At the end of each robot arm, two rods hang from ball joints on one line. This piece joins them to the arm. Zero is the middle of that line.

The arm is a rectangular tube, 9 × 16 mm inside and 11 × 18 outside, the tall side upright. It ends 18 mm from zero, with a 3.2 mm cross hole 15 mm further in.

The balls sit 27.5 mm to either side. Each rod, 5.5 mm thick, swings freely about the line and tilts 35° sideways. An M3 × 25 screw holds each ball against a steel spacer. The spacer's foot, 6.5 mm across and 1 mm thick, seats 18.3 mm from zero. Its 4.53 mm spigot reaches in to 11.4 mm, where it must meet the screw's nut.

The rods load the elbow with about 8 N square to the arm. A technician must be able to part the piece from the arm with hand tools and fit a new one without glue. A tool lead is tied underneath with a 2.5 mm cable tie. 450 a year.

The rods' tilt shapes this block. I make it 38.6 mm wide, so each spacer's foot is sunk 1 mm. At 35° a rod would cut into a square lower edge, so the edges are rounded at 4 mm, which leaves about 0.4 mm at the 33° reached in use.

It is printed in ASA on its outer face, so the tongue for the tube stands upright and needs no support. The tongue is 23 mm long and 8.9 mm wide in the 9 mm tube. Ribs above and below measure 16.08 mm over their crests and crush slightly in the 16 mm height. That takes up the play without glue, and the cross screw clamps the sides.

The spigot holes are reamed to 4.5 mm for a press fit. The nuts drop in through slots from above and meet the spigots, so each joint screw clamps steel against steel. A small curved tunnel underneath takes the cable tie.

CAD program (build123d, mm):

```python
"""Elbow block."""

import functools
import math
from build123d import *

ARM_LENGTH = 130
M3_CLEAR = 3.4
NUT_H = 2.4
NUT_SLOT_W, NUT_SLOT_T = 5.8, 2.7
LEAD_IN = 0.5
TIE_R, TIE_T, TIE_W = 2.5, 1.5, 3.2  # tunnels for cable ties 2.5 wide
TUBE_W = 11
TUBE_H = 18
TUBE_WALL = 1
TUBE_LENGTH = 100
TUBE_START = 12
CROSS_SCREW = 15
TONGUE_L, TONGUE_PLAY = 23, 0.3  # the play is in the tube's height, and the ribs bridge it
RIB_W, RIB_SPAN, RIB_PRESS, ELBOW_SIDE_PLAY = 1.4, 4.4, 0.08, 0.1  # the elbow's tongue is dry: crush ribs take up the play, and the cross screw clamps its sides
BOSS_W = 38.6
ELBOW_DEPTH, ELBOW_CORNER_R, ELBOW_EDGE_R = 14, 4.5, 4
ELBOW_NUT_X = 9
STEM_L = ARM_LENGTH - TUBE_START - TUBE_LENGTH
SPACER_FOOT_D, SPACER_FOOT_T = 6.5, 1  # sunk in the plastic
SPIGOT_BORE = 4.5
UP = (Align.CENTER, Align.CENTER, Align.MIN)
DOWN = (Align.CENTER, Align.CENTER, Align.MAX)


def across(x):
    """The plane square to the balls' line at x; its own x is the part's y."""
    return Plane.YZ.offset(x)


def span(x0, x1, y0, y1):
    """A rectangle between these limits."""
    return outline([(x0, y0), (x1, y0), (x1, y1), (x0, y1)])


def outline(points):
    """A face bounded by straight lines through the points."""
    face = Face(Wire.make_polygon(points))
    return face if face.normal_at().Z > 0 else Face(Wire.make_polygon(points[::-1]))


def tie_tunnel(place):
    """The section of a tunnel round the place's z, which lies in a face and along the cable."""
    return place * Plane.XZ.location * span(TIE_R, TIE_R + TIE_T, -TIE_W / 2, TIE_W / 2)


def nut_slot(length):
    """The section of a slot for an M3 nut; it is open toward +y, and its end seats the nut on the origin."""
    corner = NUT_SLOT_W / math.sqrt(3)
    return outline([(0, -corner), (NUT_SLOT_W / 2, -corner / 2), (NUT_SLOT_W / 2, length), (-NUT_SLOT_W / 2, length), (-NUT_SLOT_W / 2, -corner / 2)])


@functools.cache
def tongue(ribbed):
    """Plugs into the arm tube from y = 0 toward +y, with a lead-in and the cross screw's hole."""
    width, height = TUBE_W - 2 * TUBE_WALL, TUBE_H - 2 * TUBE_WALL
    crest, foot = (height + RIB_PRESS) / 2, (height - TONGUE_PLAY) / 2
    rib = [(0, crest), (TONGUE_L - 3, crest), (TONGUE_L - 1, foot)]
    with BuildPart(mode=Mode.PRIVATE) as plug:
        with BuildSketch(Plane.XZ):
            RectangleRounded(width - (ELBOW_SIDE_PLAY if ribbed else TONGUE_PLAY), 2 * foot, 0.6)
        extrude(amount=-TONGUE_L)
        chamfer(plug.edges().group_by(Axis.Y)[-1], LEAD_IN)
        if ribbed:
            with BuildSketch(across(-RIB_SPAN / 2), across(RIB_SPAN / 2)):
                add(outline(rib + [(y, -z) for y, z in rib[::-1]]))
            extrude(amount=RIB_W / 2, both=True)
        with Locations(Plane.YZ * Pos(CROSS_SCREW, 0)):
            Cylinder(M3_CLEAR / 2, TUBE_W, mode=Mode.SUBTRACT)
    return plug.part


def spigot_length(nut_x):
    """From a spacer's foot to its nut; the spigot's end stands just inside the nut's slot."""
    return BOSS_W / 2 - SPACER_FOOT_T - nut_x - NUT_H


@functools.cache
def joint_bores(nut_x):
    """What two ball joints take out of a boss: screw holes, seats for the spacers' feet and spigots, and nut slots from above."""
    seat_x = BOSS_W / 2 - SPACER_FOOT_T
    with BuildPart(mode=Mode.PRIVATE) as bores:
        extrude(across(nut_x + NUT_H / 2) * nut_slot(TUBE_H), NUT_SLOT_T / 2, both=True)
        with Locations(across(seat_x)):
            Cylinder(M3_CLEAR / 2, seat_x - 6, align=DOWN)
            Cylinder(SPIGOT_BORE / 2, spigot_length(nut_x), align=DOWN)
            Cone(SPIGOT_BORE / 2, SPIGOT_BORE / 2 + 0.3, 0.3, align=DOWN)
            Cylinder(SPACER_FOOT_D / 2 + 0.15, 2 * SPACER_FOOT_T, align=UP)
        mirror(about=Plane.YZ)
    return bores.part


plug, bores = tongue(ribbed=True), joint_bores(ELBOW_NUT_X)
with BuildPart() as elbow:
    with BuildSketch(Plane.XY.offset(-TUBE_H / 2)) as plan:
        Rectangle(BOSS_W, ELBOW_DEPTH)
        add(span(-TUBE_W / 2, TUBE_W / 2, 0, STEM_L))
        fillet(plan.vertices().filter_by(lambda v: v.Y < STEM_L - 1), ELBOW_CORNER_R)
    extrude(amount=TUBE_H)
    fillet(elbow.edges().filter_by(lambda e: abs(e.center().Z) > TUBE_H / 2 - 0.01 and e.center().Y < STEM_L - 0.01), ELBOW_EDGE_R)
    add(Pos(0, STEM_L, 0) * plug)
    add(bores, mode=Mode.SUBTRACT)
    under = Plane.XZ * Pos(0, -TUBE_H / 2)
    revolve(tie_tunnel(under), Axis(under), mode=Mode.SUBTRACT)

result = elbow.part
```
